Each reducer has three of these gears, 9,000 a year in all, rolling between a central sun of 18 teeth and a fixed ring of 72, module 0.6 and 20 degrees, with their centres 13.5 mm off the main axis. Each turns on a drawn-cup needle bearing, 10 mm outside and 9 long, pressed into it, in a space of 10.2 mm between two washers of 12 mm outside diameter, at about 1,600 rpm in grease. A mesh carries 198 N in normal work and 395 N at peak, in both directions; backlash is to be 0.024 mm in each mesh, and the shop cannot grind teeth.

The space between sun and ring fixes the count: (72 - 18) / 2 = 27 teeth.

As the teeth cannot be ground, they must keep the shape the hob gives them. 31CrMoV9 is nitrided without a quench, so they do. The hard layer is 0.12 mm, a fifth of the module. Each tooth is 0.012 thinner than nominal, this gear's half of the backlash.

The gear is 10 wide, which leaves 0.2 of end play between the washers and keeps the 9 mm cup 0.5 inside each face. Between the 14.7 mm root circle and the bore there is 2.35 mm of steel behind the teeth.

The blank is hobbed on its bore, so teeth and bore share an axis. After nitriding the bore is honed to 9.99 for a light press on the cup. Both ends of the teeth are chamfered by 0.5 so that the gears slide into mesh.

The model, in build123d:

```python
"""Planet gear."""

from math import acos, cos, degrees, pi, radians, sin, tan
from build123d import *

BEARING_GRIP = 0.01
EDGE, LEAD = 0.3, 0.5
MODULE, PRESSURE_ANGLE = 0.6, 20
BACKLASH = 0.04 * MODULE
PLANET_TEETH = 27
PLANET_W = 10
CUP_D = 10


def polar(radius, angle):
    return radius * cos(radians(angle)), radius * sin(radians(angle))


def contour(*corners):
    """The (diameter, z) points of a turned outline; a corner's third number chamfers it."""
    spots, points = [Vector(c[0] / 2, c[1]) for c in corners], []
    for corner, before, here, after in zip(corners, spots[-1:] + spots, spots, spots[1:] + spots):
        points += [here + (p - here).normalized() * corner[2] for p in (before, after)] if corner[2:] else [here]
    return [(2 * p.X, p.Y) for p in points]


def half_section(*corners):
    """The sketch that is revolved about z."""
    with BuildSketch(Plane.XZ) as half:
        Polygon(*[(d / 2, z) for d, z in contour(*corners)], align=None)
    return half.sketch


def gear_outline(teeth, internal=False):
    """Involute teeth, one on +x; for an internal gear, its gaps. Each gear gives half the backlash."""
    pitch = MODULE * teeth / 2
    base = pitch * cos(radians(PRESSURE_ANGLE))
    inner = pitch - MODULE * (1 if internal else 1.25)
    outer, start = inner + 2.25 * MODULE, max(inner, base)
    thickness = pi * MODULE / 2 + BACKLASH / (2 if internal else -2)

    def involute(r):
        return tan(acos(base / r)) - acos(base / r)

    radii = [start + (outer - start) * (k / 5) ** 1.5 for k in range(6)]
    flank = [(r, degrees(thickness / 2 / pitch + involute(pitch) - involute(r))) for r in radii]
    foot, tip = flank[0][1], flank[-1][1]
    with BuildSketch() as outline:
        with BuildLine():
            for at in (360 * k / teeth for k in range(teeth)):
                for side in (-1, 1):
                    Spline([polar(r, at + side * angle) for r, angle in flank])
                    if inner < base:
                        Line(polar(inner, at + side * foot), polar(base, at + side * foot))
                CenterArc((0, 0), outer, at - tip, 2 * tip)
                CenterArc((0, 0), inner, at + foot, 360 / teeth - 2 * foot)
        make_face()
        roots = outline.vertices().group_by(lambda v: round(Vector(v).length, 2))[-1 if internal else 0]
        fillet(roots, 0.3 * MODULE)
    return outline.sketch


def spur_gear(teeth, width, neck=None):
    """Its teeth are chamfered at both ends, to slide into mesh; at the rear down to the neck, if it has one."""
    tip = MODULE * (teeth + 2)
    face, beyond = tip - 2 * LEAD, tip + 2 * LEAD
    with BuildPart() as gear:
        extrude(gear_outline(teeth), width)
        for d, z, way in ((face, 0, 1), (neck or face, width, -1)):
            revolve(half_section((d, z), (beyond, z), (beyond, z + way * (beyond - d) / 2)), mode=Mode.SUBTRACT)
    return gear.part


teeth = spur_gear(PLANET_TEETH, PLANET_W)
with BuildPart() as planet:
    add(teeth)
    revolve(half_section((0, 0), (CUP_D + 2 * EDGE, 0), (CUP_D - BEARING_GRIP, EDGE), (CUP_D - BEARING_GRIP, PLANET_W - EDGE),
                         (CUP_D + 2 * EDGE, PLANET_W), (0, PLANET_W)), mode=Mode.SUBTRACT)

result = planet.part
```
